An underwater vehicle of up to 12 kg lands on this part, on decks, rock and concrete, and slides forward over small edges. It fits under a 10 mm thick plastic frame, 140 mm wide up to 44 mm above the ground and wider over that, that has M5 threads in both side edges at 16 and 36 mm above the ground; the frame's foot is 2 mm above the ground. Ahead of the frame's middle, a 94 mm lamp reaches 64 mm forward, with its underside 72 mm up. For sea use the part also carries four steel plates, 30 x 56 x 6 mm with holes 28 mm apart across the vehicle, centred 36 mm behind the frame and 4 mm to starboard, which crews remove for fresh water. One per vehicle makes 40 a year.

Rough landings and removable weights call for a tough floor with sides that reach the frame's threads. I fold it from one 2 mm sheet of aluminium 5052, which bends well and stands sea water. Laser cutting and a press brake need no special tooling.

The cheeks are 140 mm apart inside, so they fit the frame's edges, and each has two 5.5 mm holes. The floor runs from 33 mm ahead of the frame to 55 mm behind it, so the weights lie fully on it. Two 5 mm holes, 28 mm apart, take self-clinching studs; a crew then changes plates with two nuts and nothing turns underneath.

The nose rises at 53° to about 40 mm, so the vehicle rides over edges, and it stays well under the lamp. At 134 mm it is narrower than the gap between the cheeks, so it can be bent first and the cheeks folded up beside it.

CAD program (CadQuery, mm):

```python
"""Skid. The bow is -y, port is +x and the ground is z = 0; the frame's middle lies at y = -56."""

import math
import cadquery as cq

CLEAR = {3: 3.4, 4: 4.5, 5: 5.5}
FRAME_Y = (-56, 115)
SKID_W, SKID_T, SKID_R, SKID_Y = 144, 2, 2, (-89, -1)
SKID_NOSE, SKID_NOSE_ANGLE, SKID_NOSE_W, SKID_BOLT_Z = 47, 53, 134, (16, 36)
BALLAST_PITCH = 28
SEA_AT = (-4, -20)
SEA_STUDS = [(SEA_AT[0] + side * BALLAST_PITCH / 2, SEA_AT[1]) for side in (-1, 1)]


def sin(degrees):
    return math.sin(math.radians(degrees))


def cos(degrees):
    return math.cos(math.radians(degrees))


def polar(radius, angle):
    return radius * cos(angle), radius * sin(angle)


def outline(points):
    """A polygon; a third number rounds its corner."""
    corners = [p[:2] for p in points]
    sketch = cq.Sketch().polygon(corners + corners[:1])
    for x, y, radius in (p for p in points if len(p) > 2):
        sketch = sketch.reset().vertices(cq.selectors.NearestToPointSelector((x, y, 0))).fillet(radius)
    return sketch.reset()


def skid_cheek():
    """(y, z) corners of a cheek, above its bend."""
    low = SKID_R + SKID_T
    return [(SKID_Y[1], low), (SKID_Y[1], 9, 2), (-46, 44, 4), (-64, 44, 1.5), (-65, 62, 4), (-92, 62, 6), (-90, 46, 2), (-123, 41, 1), (SKID_Y[0] - 4, low)]


def bent(radius, thickness, angle, leg, plane):
    """Section of a bend that rises from the origin toward +x, and the leg after it."""
    outer = radius + thickness
    on = lambda r, a: (r * sin(a), outer - r * cos(a))
    run = polar(leg, angle)
    section = cq.Workplane(plane).moveTo(*on(radius, 0)).threePointArc(on(radius, angle / 2), on(radius, angle))
    if leg:
        x, y = on(outer, angle)
        section = section.line(*run).lineTo(x + run[0], y + run[1])
    return section.lineTo(*on(outer, angle)).threePointArc(on(outer, angle / 2), on(outer, 0)).close()


flat, middle = SKID_W / 2 - SKID_R - SKID_T, sum(SKID_Y) / 2

skid = cq.Workplane("XY").center(0, middle).rect(2 * flat, SKID_Y[1] - SKID_Y[0]).extrude(SKID_T)
nose_plane = cq.Plane((0, SKID_Y[0], 0), (0, -1, 0), (-1, 0, 0))
skid = skid.union(bent(SKID_R, SKID_T, SKID_NOSE_ANGLE, SKID_NOSE, nose_plane).extrude(SKID_NOSE_W / 2, both=True))

for side in (-1, 1):
    bend_plane = cq.Plane((side * flat, middle, 0), (side, 0, 0), (0, -side, 0))
    skid = skid.union(bent(SKID_R, SKID_T, 90, 0, bend_plane).extrude(SKID_Y[1] - middle, both=True))
    cheek = (
        cq.Workplane("YZ", origin=(side * (SKID_W - SKID_T) / 2, 0, 0))
        .placeSketch(outline(skid_cheek()))
        .extrude(SKID_T / 2, both=True)
    )
    skid = skid.union(cheek)

bolts = (
    cq.Workplane("YZ")
    .pushPoints([(FRAME_Y[0], z) for z in SKID_BOLT_Z])
    .circle(CLEAR[5] / 2)
    .extrude(SKID_W / 2, both=True)
)
studs = cq.Workplane("XY").pushPoints(SEA_STUDS).circle(5 / 2).extrude(SKID_T)  # for self-clinching M5 studs

result = skid.cut(bolts).cut(studs)
```
